- This hand lever tightens a wire bail over a jar's lid and holds it shut.
- Datum: the pivot line, at the jar's mid-plane.
- Pivots: two wire eyes, 2.7 mm wide inside, 61 mm out on each side. The glass neck reaches 55 mm out.
- Bail: its 2.5 mm wire ends point inward and are straight from 61 to 72 mm out. Clamped, they sit 15.7 mm below the pivots and 3.2 mm behind them.
- Stop: the jar's shoulder, whose front face is 68 mm ahead of the pivots at 44 mm below them.
- The bail pulls up with about 45 N a side, or 86 N on tall glass.
- Closing takes at most 50 N by hand. The lever must stay shut by itself and swing up by 80 degrees to open.
- Wet surroundings; 100,000 a year.

One wire can be pivot, crank, eye and handle at once, so I bend the lever from 2.5 mm half-hard 304 stainless on a CNC wire former. Its ends spring into the pivots and stand only 1 mm off the glass.

From each pivot the wire runs out to 70.5 mm, turns down and winds round the bail's end in an eye of 3 mm mean radius. The bail bears on the eye's top, 16 mm from the pivots. Both sides then run forward into a round bow, 83 mm from the pivots. At 86 N a side, closing takes 2 × 86 × 16 / 83 = 33 N before friction.

The bail's pull passes 3.2 mm behind the pivots, so it presses the bow onto the shoulder. Between pivot and eye the load is offset by about 10 mm: 86 × 10 / 1.53 = 560 MPa, under the wire's yield of 800 MPa.

The model, in CadQuery:

```python
"""Clamp lever, its front to -Y, drawn with the bail's ends straight below the pivots. Clamped, it is turned 11.5 degrees about the pivot line, bow down."""

from math import asin, cos, degrees, radians, sin, tan
import cadquery as cq

NECK_R = 55
WIRE = 2.5
EYE_PLAY = 0.1
PIVOT_GAP = 1
CRANK, CRANK_X, CRANK_BEND = 16, 70.5, 9
CLAMP_EYE, CLAMP_EYE_X, CLAMP_EYE_STEP = 3, 72, 1
BOW_SLOPE, BOW_KINK_X, BOW_KINK, BOW_R, BOW_ANGLE = 11.5, 54, 51, 62, 55
KNEE_BEND = 15


def wire_path(corners):
    """Straights and arcs through a wire's corners: x, y, z, bend radius."""
    points, path = [cq.Vector(*c[:3]) for c in corners], []
    here = points[0]
    for before, corner, after, (*_, radius) in zip(points, points[1:], points[2:], corners[1:]):
        way_in, way_out = (corner - before).normalized(), (after - corner).normalized()
        reach = radius * tan(way_in.getAngle(way_out) / 2)
        start, end = corner - way_in * reach, corner + way_out * reach
        if (start - here).Length > 0.001:
            path.append(cq.Edge.makeLine(here, start))
        path.append(cq.Edge.makeTangentArc(start, way_in, end))
        here = end
    return path + [cq.Edge.makeLine(here, points[-1])]


def mirrored(corners):
    return [(-x, y, z, r) for x, y, z, r in reversed(corners)]


def clamp_lever_corners():
    """From the pivot down to an eye, once round the bail's end, and forward into the bow."""
    drop = CRANK + CLAMP_EYE - WIRE - EYE_PLAY  # the bail pulls against the top of the eye
    lead = degrees(asin(CLAMP_EYE / drop))
    bend = (270 + lead + BOW_SLOPE) / 3
    reach = CLAMP_EYE / cos(radians(bend / 2))
    angles = [radians(bend * (k + 0.5) - lead) for k in range(3)]
    eye = [(CLAMP_EYE_X - k * CLAMP_EYE_STEP, -reach * cos(a), -drop - reach * sin(a), CLAMP_EYE) for k, a in enumerate(angles)]

    def bow(x, run, radius):
        return x, eye[-1][1] - run * cos(radians(BOW_SLOPE)), eye[-1][2] - run * sin(radians(BOW_SLOPE)), radius

    half = [(NECK_R + PIVOT_GAP, 0, 0, 0), (CRANK_X, 0, 0, CRANK_BEND), *eye, bow(BOW_KINK_X, BOW_KINK, KNEE_BEND)]
    return [*half, bow(0, BOW_KINK + BOW_KINK_X * tan(radians(BOW_ANGLE)), BOW_R), *mirrored(half)]


corners = clamp_lever_corners()
d = WIRE

path = cq.Wire.assembleEdges(wire_path(corners))
result = (
    cq.Workplane("YZ", origin=corners[0][:3])
    .circle(d / 2)
    .sweep(path, transition="transformed")
)
```
